The electronics of a robotic mower sit in a plastic tub under a screwed lid, and this seal keeps splashed water out of the joint. The tub has a groove all round. Its inner wall measures 438 × 190 mm, with corner radii of 49 mm at the front and 33 mm at the rear. The groove is 5.2 mm wide. With the lid screwed down, 2.4 mm remain between groove floor and lid at the twelve screws, which stand outside the groove up to 116 mm apart. Between them the 3 mm plastic flange may bow up by 0.4 mm, and the seal must not push it further. The lid comes off only for repair. Volume: 30,000 a year.

A bowing lid needs a seal that follows it and hardly pushes back. Closed-cell EPDM foam does both and takes up no water.

The section is 4 × 4 mm. At the screws it is squeezed to 2.4 mm, by 40 %; where the lid has bowed it is still squeezed by 30 %. Solid rubber of this section would not fit: its 16 mm² has only 5.2 × 2.4 = 12.5 mm² to go into, so it would lift the lid.

The frame lies against the groove's inner wall, which sets its place, and leaves 1.2 mm outside for the foam to spread. It is cut from sheet in one piece on a steel-rule die, so there is no joint to leak, at the price of the sheet inside the frame.

CAD program (OpenSCAD, mm):

```openscad
// Gasket.

$fn = 192;

TUB = [[170, 96, 50], [610, 96, 34]];  // corners at y >= 0: x, y, radius
GASKET_AT = 1.6;
GASKET_W = 4;
GASKET_T = 4;
GROOVE_W = 5.2;
GASKET_INNER = GASKET_AT - GROOVE_W / 2;  // it lies against the groove's inner wall
GASKET_OUTER = GASKET_INNER + GASKET_W;

// The chassis's outline at the joint, so far outside its wall.
module rim(out) {
    left = TUB[0];
    right = TUB[1];
    hull()
        for (side = [-1, 1]) {
            translate([left[0] + left[2], side * (left[1] - left[2])])
                circle(r = left[2] + out);
            translate([right[0] - right[2], side * (right[1] - right[2])])
                circle(r = right[2] + out);
        }
}

module band(inner, outer, height) {
    linear_extrude(height)
        difference() {
            rim(outer);
            rim(inner);
        }
}

// A frame of closed-cell foam, soft enough to follow the lid between its screws.
module gasket() {
    band(GASKET_INNER, GASKET_OUTER, GASKET_T);
}

gasket();
```
